Ten rollers hang under a steel indexing table, and a cam pushes them round. You are designing the pin on which each one turns.

The roller is hardened steel, 20 mm across and 13 mm wide, with a plain 14 mm bore. It may have 0.02 mm of play on the pin and must not drop off. Take the table's underside as zero. Above it the table is 34 mm thick and will be bored from below to suit your pin, but the hole must stay closed at the top. Below it the roller runs in a 20 mm groove whose floor is 17.5 mm down. Away from the cam, roller and pin pass over the housing, whose floor is 16 mm down.

The worst load is 6.2 kN sideways, centred 7.1 mm below the table. One side of the roller, 20° off the line to the table's axis, is never pressed. The cam splashes oil onto the rollers, and nobody will service them. The quantity is 4,000 a year.

The pin is a cantilever, weakest where it enters the table. There I use a 12 mm shank, pressed in by 0.02 mm, with a 5.5 mm hole for an M5 screw that pulls it up into the table. The stress is 6,200 N × 7.1 mm / 163 mm³ = 270 MPa.

The journal is 13.98 mm across and 13.2 mm long, so it supports the roller's whole width and leaves 0.2 mm of float. Its step against the shank seats on the table. A 17 mm head, 2 mm thick, keeps the roller on and clears the groove's floor by 2.3 mm and the housing's by 0.8 mm. The screw's countersink passes through it into the journal.

A flat along head and journal, 6.6 mm from the axis, lets oil into the bore. It faces the side that is never pressed, and leaves 1 mm of metal beside the countersink.

16MnCr5 is turned, drilled, milled for the flat and case-hardened, for a hard journal over a tough core. Journal and shank are ground, then the pin is blackened.

The part in CadQuery (millimetres):

```python
"""Roller pin. A flat along head and journal lets oil into the roller; it is turned to the side on which the cam never presses."""

import cadquery as cq

SEAT = 0.02
ROLLER_W = 13
ROLLER_BORE = 14
ROLLER_FLOAT = 0.1
PIN_HEAD_D = 17
PIN_HEAD_T = 2
PIN_D = 12
PIN_SHANK = 18
OIL_FLAT = 6.6
PIN_JOURNAL = ROLLER_W + 2 * ROLLER_FLOAT
SCREWS = {4: (0.7, 4.5, 7, 8), 5: (0.8, 5.5, 8.5, 10), 6: (1, 6.6, 10, 11), 8: (1.25, 9, 13, 15), 10: (1.5, 11, 16, 18)}
COUNTERSINK = {4: 9, 5: 11.2}

PIN_SHANK_D, PIN_JOURNAL_D = PIN_D + SEAT, ROLLER_BORE - SEAT

pin = (
    cq.Workplane("XY")
    .circle(PIN_SHANK_D / 2)
    .extrude(PIN_SHANK)
    .faces(">Z")
    .edges()
    .chamfer(0.8)
    .faces("<Z")
    .workplane()
    .circle(PIN_JOURNAL_D / 2)
    .extrude(PIN_JOURNAL)
    .faces("<Z")
    .workplane()
    .circle(PIN_HEAD_D / 2)
    .extrude(PIN_HEAD_T)
    .faces("<Z")
    .workplane()
    .cskHole(SCREWS[5][1], COUNTERSINK[5], 90)
)

oil_flat = (
    cq.Workplane("YZ")
    .workplane(offset=OIL_FLAT)
    .rect(2 * PIN_HEAD_D, 4 * PIN_SHANK)
    .extrude(PIN_HEAD_D)
)

result = pin.cut(oil_flat)
```
